A lift's mast is a stack of sections 60 mm apart, front to back. Each rolls 1,480 mm up the one behind. This is a moving section. Heights are from its foot.

1. Carry four rollers, 42 mm in diameter and 17 mm wide, at its rear on M12 bolts at 50 and 445 mm, 68 to 86 mm either side of centre.
2. Guide the next section's identical rollers with about 1 mm of play.
3. Take 2.4 kN a roller from the load, 3.6 kN in the proof test, with the mast's own weight on top.
4. Hold two pulley mounts, 50 mm wide, by M8 screws 74 mm apart, centred at 166 and 2,004 mm. The 116 mm pulleys stand askew, with one rope side inside the section.
5. Take M8 countersunk stop screws at 16 and 1,959 mm, and M10 tie bolts at 2,102 mm.
6. Be light, and no longer than 2,128 mm: the stowed lift is 2,190 mm high, and the foot stands 62 mm up.
7. The same stock must also make the fixed section and the carriage.
8. Site use; 4,500 a year, three to a lift.

Five pieces a lift from one stock justify an extrusion die, and low mass points to aluminium, 6061-T6. The piece is then sawn, routed and drilled.

The profile is 184 mm wide. Its side channels are 43 mm deep for the 42 mm rollers. The metal sits far from the middle, where it stiffens most: 10 mm lips in front and 8 mm flanges at the rear, which also take the roller bolts. Between the flanges a closed box carries the rope. The box is 136 mm wide and enters the 140 mm mouth of the section behind with 2 mm to spare each side.

Windows 118 mm wide let the pulleys through the walls. Two more, 42 mm high, open the box at the roller bolts, so that threaded blocks can go in between the flanges. The length of 2,125 mm leaves 200 mm above the next section's upper rollers at full stroke, for the stops, the top pulley and the tie. There are also four 8 mm holes at the foot and a slot in the web.

CAD program (CadQuery, mm):

```python
"""Mast section."""

import cadquery as cq

PITCH, WIDTH, SIDE, FACE_Y, LIP, MOUTH = 60, 184, 6, -3, 7, 140
TRACK_X, TRACK_Y, TRACK_T, WEB_Y, WEB, RIB_X, RIB, CORNER = 62, 50, 5, 56, 4, 16, 3, 1
BOX_W, FLANGE, FLANGE_Y, BACK_Y, BACK = 136, 8, 102, 85, 3  # rope box and roller flanges
FLANGE_BEVEL = 3  # clears the rim of the rope's first pulley, at the head of the fixed section behind
INSIDE = BOX_W - 2 * FLANGE
LENGTH = 2125
NOTCH = 55
CUT_R = 5
CARRIAGE_L = 426
LOW_PULLEY_Z, TOP_PULLEY_Z, WINDOW_W, WINDOW_Z = 166, 2004, 118, 1922
FOOT_HOLES, FOOT_HOLE = [(x, z) for x in (-36, 36) for z in (12, 52)], 8
SLOT, SLOT_SIZE, PORT, PORT_SIZE = (38, 289), (18, 48), (-37, 92), 34
BACK_WINDOW_H, LEAD_WINDOW_X, LEAD_WINDOW_W = 148, 22, 74
STROKE, ROLLER_Z, CARRIAGE_ROLLER_Z, BASE_BLOCK_Z, WINCH_BLOCK_Z = 1480, (50, 445), (50, 395), (50, 460), (940, 1230)
ROLLER_D = 42
ROLLER_Y = PITCH + (LIP + TRACK_Y) / 2
BLOCK_SLOT_H = 42
STOP = (15, 42, 26)
STOP_Z = (ROLLER_Z[0] - (ROLLER_D + STOP[2]) / 2, ROLLER_Z[1] + STROKE + (ROLLER_D + STOP[2]) / 2)
MOUNT_HOLES = 74
MOUNT_FOOT = TOP_PULLEY_Z - WINDOW_Z
TIE_H = 46
TIE_BOLT_Y = 13
TIE_Z = LENGTH - TIE_H / 2
FORK_PIN_D = 16
FORK_PIN_Y = 25
FORK_PIN_DROPS = (36, 198)
CARRIAGE_PIN_Z = (CARRIAGE_L - FORK_PIN_DROPS[0], FORK_PIN_DROPS[1])  # the second hole is for forks turned down
SIDES = (1, -1)


def across(x, yz=(0, 0), side=1):
    """A place whose z points along x of the lift, to that side."""
    return cq.Workplane(cq.Plane(origin=(x, *yz), xDir=(0, 1, 0), normal=(side, 0, 0)))


HALF_PROFILE = [(RIB_X - RIB / 2, WEB_Y), (RIB_X - RIB / 2, WEB_Y - RIB), (RIB_X + RIB / 2, WEB_Y - RIB), (RIB_X + RIB / 2, WEB_Y), (TRACK_X, WEB_Y),
                (TRACK_X, TRACK_Y), (WIDTH / 2 - SIDE, TRACK_Y), (WIDTH / 2 - SIDE, LIP), (MOUTH / 2, LIP), (MOUTH / 2, FACE_Y), (WIDTH / 2, FACE_Y),
                (WIDTH / 2, TRACK_Y + TRACK_T), (BOX_W / 2, TRACK_Y + TRACK_T), (BOX_W / 2, FLANGE_Y),
                (INSIDE / 2 + FLANGE_BEVEL, FLANGE_Y), (INSIDE / 2, FLANGE_Y - FLANGE_BEVEL), (INSIDE / 2, BACK_Y + BACK)]
PROFILE = HALF_PROFILE + [(-x, y) for x, y in reversed(HALF_PROFILE)]
ROPE_BOX = [(s * INSIDE / 2, y) for s, y in ((1, WEB_Y + WEB), (1, BACK_Y), (-1, BACK_Y), (-1, WEB_Y + WEB))]


def mast_features(kind):
    """Length; windows (x, z, width, height, radius, from y, to y); holes in web and back (x, z, y, d); holes in the sides (x, y, z, d, countersink)."""
    web, back = (WEB_Y - RIB - 1, WEB_Y + WEB + 2), (BACK_Y - 2, FLANGE_Y)
    blocks = {"section": ROLLER_Z, "rear": BASE_BLOCK_Z + WINCH_BLOCK_Z, "carriage": CARRIAGE_ROLLER_Z}[kind]
    windows = [(0, z, INSIDE, BLOCK_SLOT_H, CUT_R, *back) for z in blocks]
    holes, sides = [], [(BOX_W / 2, ROLLER_Y, z, 12.5, 0) for z in blocks]
    over = LENGTH + 2 * CUT_R
    if kind == "rear":
        windows += [(LEAD_WINDOW_X, (WINDOW_Z + over) / 2, LEAD_WINDOW_W, over - WINDOW_Z, CUT_R, *back)]
    else:
        windows += [(0, LOW_PULLEY_Z + MOUNT_FOOT - BACK_WINDOW_H / 2, WINDOW_W, BACK_WINDOW_H, CUT_R, *back)]
        holes += [(0, LOW_PULLEY_Z + s * MOUNT_HOLES / 2, WEB_Y, 9) for s in SIDES]
    if kind == "carriage":
        windows += [(*PORT, PORT_SIZE, PORT_SIZE, CUT_R, *web)]
        return CARRIAGE_L, windows, holes, sides + [(WIDTH / 2, FORK_PIN_Y, z, FORK_PIN_D + 0.2, 0) for z in CARRIAGE_PIN_Z]
    windows += [(0, (WINDOW_Z + over) / 2, WINDOW_W, over - WINDOW_Z, CUT_R, *web), (*SLOT, *SLOT_SIZE, SLOT_SIZE[0] / 2 - 1, *web),
                (0, over - NOTCH / 2 - CUT_R, WIDTH - 2 * SIDE, NOTCH + 2 * CUT_R, CUT_R, FACE_Y - 1, LIP + 2)]
    holes += [(x, z, WEB_Y, FOOT_HOLE) for x, z in FOOT_HOLES] + [(0, TOP_PULLEY_Z + s * MOUNT_HOLES / 2, BACK_Y, 9) for s in SIDES if kind == "section"]
    sides += [(WIDTH / 2, ROLLER_Y - PITCH, z, 8.5, 18) for z in STOP_Z] + [(WIDTH / 2, TIE_BOLT_Y, TIE_Z, 11, 0)]
    return LENGTH, windows, holes, sides


kind = "section"

length, windows, holes, sides = mast_features(kind)
profile = cq.Sketch().polygon(PROFILE + PROFILE[:1]).vertices().fillet(CORNER).reset()
rope_box = cq.Sketch().polygon(ROPE_BOX + ROPE_BOX[:1]).vertices().fillet(CORNER).reset()
part = (
    cq.Workplane("XY")
    .placeSketch(profile)
    .extrude(length)
    .cut(cq.Workplane("XY").placeSketch(rope_box).extrude(length))
)
for x, z, w, h, r, y0, y1 in windows:
    window = cq.Sketch().rect(w, h).vertices().fillet(r).reset()
    part = part.cut(cq.Workplane("XZ", origin=(x, y1, z)).placeSketch(window).extrude(y1 - y0))
for x, z, y, d in holes:
    part = part.copyWorkplane(cq.Workplane("XZ", origin=(x, y, z))).hole(d, WEB)
for x, y, z, d, sink in sides:
    for s in SIDES:
        place = part.copyWorkplane(across(s * x, (y, z), s))
        if sink:
            part = place.cskHole(d, sink, 90, max(SIDE, FLANGE))
        else:
            part = place.hole(d, max(SIDE, FLANGE))

result = cq.Workplane(obj=part.val().fix())
```
